- Top and sides of a load port's stage. It keeps operators' fingers off the drives beneath a moving docking plate.
- x from the middle, y towards the tool, z from the floor; mm.
- Frame plate behind: front at y -8. A plastic nose begins at y -406. A pan closes the underside at z 736.
- It fits over a base plate 375 wide, z 820 to 832, which can be tapped in its side edges.
- Four props end at z 860.5, at x ±46, y -50 and -385. The drives reach z 858.5.
- The docking plate passes above: its cover's lower edge at z 866, and a swinging vane inside the cover at z 863.5.
- Two runners, 12 × 84, join slide and docking plate through the deck at x ±75. They travel from y -294 to -140. A cable rises beside the left one, out to x -109.
- Wiped with isopropanol; an operator may lean on it.
- Output: 600 a year.

Only 5 lies between the drives and the vane under the docking plate, so the deck has to be thin sheet. I use stainless 304, 1.5 thick, laser cut, bent and mirror-polished. It needs no coating that isopropanol could attack, and a smooth face wipes clean.

- **Form:** an inverted U, 378 wide outside, so its sides lie on the 375 base. They reach down to the pan's level at z 736 and shut the drives in. Two straight bends make it.
- **Height:** the top is at z 862. The sheet rests on the props, 2 above the drives. Its top is 4 below the moving cover and 1.5 below the vane.
- **Runner slots:** 158 long, which is 84 of runner, 70 of travel and 2 at each end. The left one widens for the cable. The docking plate's cover hides them.
- **Ends:** 0.5 is left to frame and nose, so the deck drops in without rubbing.
- **Fixing:** three M4 screws in each side keep the top free of heads.

The part in CadQuery (millimetres):

```python
"""Deck. Mirror-polished."""

import cadquery as cq

SIDES = (-1, 1)
SHEET = 1.5
POD_DOCKED = 166
DOCK_STROKE = 70
POD_Y = -POD_DOCKED - DOCK_STROKE
FRAME_FRONT = -8
DECK_W, DECK_TOP, DECK_FRONT, STAGE_BOTTOM, SEAM = 378, 862, -406, 736, 0.5
BASE_TOP = 832
BASE_BOTTOM = 820
BASE_MIDDLE = (BASE_TOP + BASE_BOTTOM) / 2
RISER_SLOT = (-109, -240, -138)
DOCK_RAIL_X = 75
SADDLE_FRONT = -58
SADDLE_BACK = 26
CLEARANCE = 4.5


def slot(x0, x1, y0, y1, radius=3):
    """A cutter for a slot with rounded corners through the top sheet."""
    return (
        cq.Workplane("XY", origin=((x0 + x1) / 2, (y0 + y1) / 2, DECK_TOP - SHEET))
        .rect(x1 - x0, y1 - y0)
        .extrude(SHEET)
        .edges("|Z")
        .fillet(radius)
    )


half, deep = DECK_W / 2, DECK_TOP - STAGE_BOTTOM
front, back = DECK_FRONT + SEAM, FRAME_FRONT - SEAM
bend = 2 * SHEET

stage = cq.Workplane("XY", origin=(0, (front + back) / 2, STAGE_BOTTOM))
inside = (
    stage.box(DECK_W - 2 * SHEET, back - front, deep - SHEET, centered=(True, True, False))
    .edges("|Y and >Z")
    .fillet(bend - SHEET)
)
piece = (
    stage.box(DECK_W, back - front, deep, centered=(True, True, False))
    .edges("|Y and >Z")
    .fillet(bend)
    .cut(inside)
)

for s in SIDES:  # the dock cover hides the slots of the runners and their cable all through the stroke
    x0, x1 = sorted((s * (DOCK_RAIL_X - 16), s * (DOCK_RAIL_X + 8)))
    piece = piece.cut(slot(x0, x1, POD_Y + SADDLE_FRONT - 2, POD_Y + SADDLE_BACK + DOCK_STROKE + 2))
piece = piece.cut(slot(RISER_SLOT[0], -DOCK_RAIL_X, *RISER_SLOT[1:]))

deck_screws = (
    cq.Workplane("YZ")
    .pushPoints([(y, BASE_MIDDLE) for y in (-50, -207, -364)])
    .circle(CLEARANCE / 2)
    .extrude(half + 1, both=True)
)

result = piece.cut(deck_screws)
```
